This is the foot of a floor pedestal, standing on a 30 MPa concrete slab. A steel tube, 22 mm outside with a 1.8 mm wall, rises from its centre and brings down up to 22,750 N. Sites either glue the foot down or hold it with four M8 anchors with 16 mm washers, and cables run close by, so it has to stay within 110 x 110 mm. It is used indoors, and 800,000 are needed a year.

The tube's load should reach the slab without bending the plate. I press the foot from 2.5 mm S355 strip, 95 mm square, with a round boss raised 2.5 mm for stiffness and a well in its middle that comes back down to the slab. The tube stands in the well and is welded there.

The well's flat floor is 23.5 mm across, less a 10 mm hole: 357 mm², so 22,750 N presses on the concrete with 64 MPa. Confined concrete of this grade carries about 90. The hole also drains the tube when the welded foot is zinc plated.

Four curved beads sink from the boss to the slab again and stiffen the ring round the well. Walls slope at 40 degrees with 2 mm inside radii, which suits a single pressing. The 9 mm anchor holes sit on a 68 mm square, where a 16 mm washer just clears the foot of the boss.

The model, in CadQuery:

```python
"""Base plate."""

from math import cos, radians, sin, tan
import cadquery as cq

BASE_SIDE, BASE_T, BASE_CORNER = 95, 2.5, 5
ANCHOR_D, ANCHOR_PITCH = 9, 68  # ISO 273 medium, for M8 anchors
BOSS_R, BOSS_H, BOSS_SLOPE = 38, 2.5, 40
BEAD_R, BEAD_W, BEAD_ARC = 24.5, 11, 48
WELL_R = 12.5  # the tube's seat lies on the slab; the weld bead that fills the well is left off
DRAIN_D = 10  # drains the tube in the plating baths
FORM_R = 2  # inside radius of pressed forms


def level(shape, z):
    """The edges that lie flat at a height."""
    return shape.edges().filter(lambda edge: abs(edge.Center().z - z) < 0.01)


def bead_form(z, width):
    """A bead across +x, its mouth at height z, that narrows downwards."""
    r, a = width / 2, radians(BEAD_ARC / 2)
    c, s = cos(a), sin(a)
    inner, outer = BEAD_R - r, BEAD_R + r
    tip_x, tip_y = BEAD_R * c - r * s, BEAD_R * s + r * c
    return (
        cq.Workplane("XY", origin=(0, 0, z))
        .moveTo(outer * c, -outer * s)
        .threePointArc((outer, 0), (outer * c, outer * s))
        .threePointArc((tip_x, tip_y), (inner * c, inner * s))
        .threePointArc((inner, 0), (inner * c, -inner * s))
        .threePointArc((tip_x, -tip_y), (outer * c, -outer * s))
        .close()
        .extrude(-BOSS_H, taper=90 - BOSS_SLOPE)
    )


def base_form(z, side=BASE_SIDE):
    """All that lies below the pressed sheet's layer z above its underside."""
    shift, grow = (depth * tan(radians(BOSS_SLOPE / 2)) for depth in (z, BASE_T - z))
    run = 1 / tan(radians(BOSS_SLOPE))
    hollow, crest = FORM_R + BASE_T - z, FORM_R + z
    foot = cq.Vector(0, 0, z)
    form = (
        cq.Workplane("XY", origin=(0, 0, -BASE_T))
        .box(side, side, z + BASE_T, centered=(True, True, False))
        .edges("|Z")
        .fillet(BASE_CORNER)
    )
    # round boss
    form = form.union(
        cq.Workplane(obj=cq.Solid.makeCone(BOSS_R + shift, BOSS_R + shift - BOSS_H * run, BOSS_H, foot))
    )
    # four beads reach down to the slab again
    bead = bead_form(z + BOSS_H, BEAD_W + 2 * grow)
    for corner in range(45, 360, 90):
        form = form.cut(bead.rotate((0, 0, 0), (0, 0, 1), corner))
    # well for the tube
    form = form.cut(
        cq.Workplane(obj=cq.Solid.makeCone(WELL_R + grow, WELL_R + grow + BOSS_H * run, BOSS_H, foot))
    )
    form = level(form, z + BOSS_H).fillet(crest)
    return level(form, z).filter(lambda edge: edge.startPoint().Length < side / 2).fillet(hollow)


upper, lower = base_form(BASE_T), base_form(0)
base = upper.cut(lower)

result = (
    base.copyWorkplane(cq.Workplane("XY", origin=(0, 0, BASE_T + BOSS_H)))
    .pushPoints([(0, 0)])
    .hole(DRAIN_D)
    .rarray(ANCHOR_PITCH, ANCHOR_PITCH, 2, 2)
    .hole(ANCHOR_D)
)
```
